This bracket joins a lead nut to the upper slide of a hand-operated wafer stage. It travels 203 mm inside a sheet cover. Datum: the screw's axis and the seat of the nut's flange; the slide lies to the right.

- Nut: flange 36 mm, three M3 screws on a 29 mm circle. Behind the flange it is up to 21.5 mm thick and 33 mm long, and must find its own line with the screw.
- At the rear end of travel a 20 mm end stop on the screw must meet the nut's rear end.
- Slide: an upright edge 48.5 mm right of the axis, from 10.5 to 24.5 mm below it. Two M4 threads lie 15 mm below the axis, 5 mm in front of the datum and 47 mm behind it.
- Cover: inner faces 31.8 mm left, 32.3 mm right and 30.8 mm above. Its right wall ends 15 mm below the axis.
- A fixed plate lies 28 mm below the axis.
- A forced knob twists the nut with 3 N m.
- 150 a year.

The bracket has to leave the cover through the gap between its right wall and the fixed plate, which is 13 mm high. An 8 mm thick foot passes there, 1 mm under the wall and 4 mm above the plate. A forced knob bends it with 3,000 N mm / (42 x 8² / 6) = 7 MPa, so the thin foot is strong enough.

The 22 mm bore runs through all 42 mm. It gives the nut's 21.5 mm pilot room to line up before its screws are tightened. It also lets the 20 mm end stop enter from behind and reach the nut, which ends 9 mm inside.

The flange on the slide is 64 mm long, longer than the body. Its two M4 screws stand 5 mm beyond the body's ends, where their heads clear the foot.

Milling from 6061-T6 makes bore, nut seat and flange without tooling, which suits 150 a year. The bracket is anodised black.

CAD program (CadQuery, mm):

```python
"""Y nut bracket. The origin is the brief's datum; X points left, away from the slide, Y up and Z to the rear."""

import cadquery as cq

TOP_Z = 69.5
THETA_PLATE_Z = 83.5
RELIEF = 0.5
LEAD_IN = 0.5
TOP_W = 255
Y_SCREW_X = -176
Y_SCREW_Z = 94
Y_COVER_SKIRT = -15
NUT_D = 22
NUT_CIRCLE = 29
BRACKET_OUT = 24
BRACKET_TOP = 22
Y_FLANGE_END = 6
Y_BRACKET_L = 42
Y_BRACKET_Z, Y_BRACKET_GRIP, Y_BRACKET_SCREWS = 79, 8, (-5, Y_BRACKET_L + 5)
PITCH = {2: 0.4, 2.5: 0.45, 3: 0.5, 4: 0.7, 5: 0.8, 6: 1, 8: 1.25}
CLEARANCE = {2: 2.2, 2.5: 2.9, 3: 3.4, 4: 4.5, 5: 5.5}


def tap(size, depth):
    """Tapped holes; a blind one is drilled three pitches deeper."""
    screws = cq.Workplane("XY").polarArray(NUT_CIRCLE / 2, 30, 360, 3)
    thread = screws.circle(size / 2).extrude(depth)
    drilled = screws.circle((size - PITCH[size]) / 2).extrude(depth + 3 * PITCH[size])
    return thread.union(drilled)


face, sole = Y_SCREW_X + TOP_W / 2, TOP_Z + RELIEF - Y_SCREW_Z

body = (
    cq.Workplane("XY")
    .polyline([(face, sole), (BRACKET_OUT, sole), (BRACKET_OUT, BRACKET_TOP), (-BRACKET_OUT, BRACKET_TOP),
               (-BRACKET_OUT, Y_COVER_SKIRT - 1), (face, Y_COVER_SKIRT - 1)])
    .close()
    .extrude(Y_BRACKET_L)
)

flange_start = Y_BRACKET_SCREWS[0] - Y_FLANGE_END
flange_end = Y_BRACKET_SCREWS[1] + Y_FLANGE_END
flange = cq.Workplane("XY", origin=(face, sole, flange_start)).box(
    Y_BRACKET_GRIP, THETA_PLATE_Z - Y_SCREW_Z - sole, flange_end - flange_start, centered=False
)

# A seat with its lead-in.
nut_seat = (
    cq.Workplane("XZ")
    .polyline([(0, 0), (NUT_D / 2 + LEAD_IN, 0), (NUT_D / 2, LEAD_IN), (NUT_D / 2, Y_BRACKET_L), (0, Y_BRACKET_L)])
    .close()
    .revolve(360, (0, 0, 0), (0, 1, 0))
)

# Clearance holes for a screw size
screw_holes = (
    cq.Workplane("YZ", origin=(face, 0, 0))
    .pushPoints([(Y_BRACKET_Z - Y_SCREW_Z, u) for u in Y_BRACKET_SCREWS])
    .circle(CLEARANCE[4] / 2)
    .extrude(Y_BRACKET_GRIP)
)

result = body.union(flange).cut(nut_seat).cut(tap(3, 9)).cut(screw_holes)
```
